- Protects a three-core ribbon, 4.5 × 1.5 mm, where it leaves a small plastic case.
- Datum: the outer face of the case wall, on the ribbon's middle line.
- The wall is 1.2 mm thick. Its opening is 5.8 mm wide and 3 mm high, open at the top until a second case piece closes it, so the relief is laid in from above.
- It must grip the ribbon when the case closes, stay put when the lead is pulled by hand or bent sharply at the wall, and keep out dust.
- The ribbon is threaded through before its ends are soldered.
- 0 to 60 °C; 200,000 a year.

The case itself does the clamping, so the relief needs no clip. It is moulded in TPE, which is soft enough to squeeze and bend; a slide cores the ribbon's way.

The neck is 6.2 by 3.4 mm in a 5.8 by 3 mm opening. Above and below the ribbon it has 0.95 mm of rubber, which closing the case squeezes by 0.2 mm, about a fifth. That grips the ribbon and fills the gap against dust.

Flanges of 7 by 4.4 mm, 1.3 mm apart, stand on both sides of the wall. The inner one takes a pull on the lead, the outer one a push. Outside, a sleeve reaches 5.5 mm from the wall and tapers from 6.2 by 3.6 to 5.8 by 3 mm, so it gives more toward its tip and spreads the bend. A bead stiffens the tip's edge.

The part in CadQuery (millimetres):

```python
"""Strain relief. Along X from the outside of the end wall."""

import cadquery as cq

RIB = 1
BLEND_R = 0.5
LEAD_D = 1.5
RELIEF_COLLAR, RELIEF_ROOT, RELIEF_TIP, COLLAR_T, RELIEF_L = (7, 4.4), (6.2, 3.6), (5.8, 3), 1.3, 5.5
RELIEF_NECK = (6.2, 3.4)
GROOVE_W = 1.3


def relief_section(wide, high):
    return cq.Sketch().rect(wide, high).vertices().fillet(BLEND_R)


def relief_block(x, size, length):
    return cq.Workplane("YZ", origin=(x, 0, 0)).placeSketch(relief_section(*size)).extrude(length)


inner_end = -GROOVE_W - RIB

# Inner flange and groove
relief = relief_block(inner_end, RELIEF_COLLAR, RIB)
relief = relief.union(relief_block(-GROOVE_W, RELIEF_NECK, GROOVE_W))

# Collar, tapered sleeve and the bead round its tip
relief = relief.union(relief_block(0, RELIEF_COLLAR, COLLAR_T))
sleeve = (
    cq.Workplane("YZ", origin=(COLLAR_T, 0, 0))
    .placeSketch(
        relief_section(*RELIEF_ROOT),
        relief_section(*RELIEF_TIP).moved(cq.Location((0, 0, RELIEF_L - COLLAR_T))),
    )
    .loft()
)
relief = relief.union(sleeve)
relief = relief.union(relief_block(RELIEF_L - RIB, [size + 0.4 for size in RELIEF_TIP], RIB))

ribbon_way = (
    cq.Workplane("YZ", origin=(inner_end, 0, 0))
    .slot2D(3 * LEAD_D, LEAD_D)
    .extrude(RELIEF_L - inner_end)
)
result = relief.cut(ribbon_way)
```
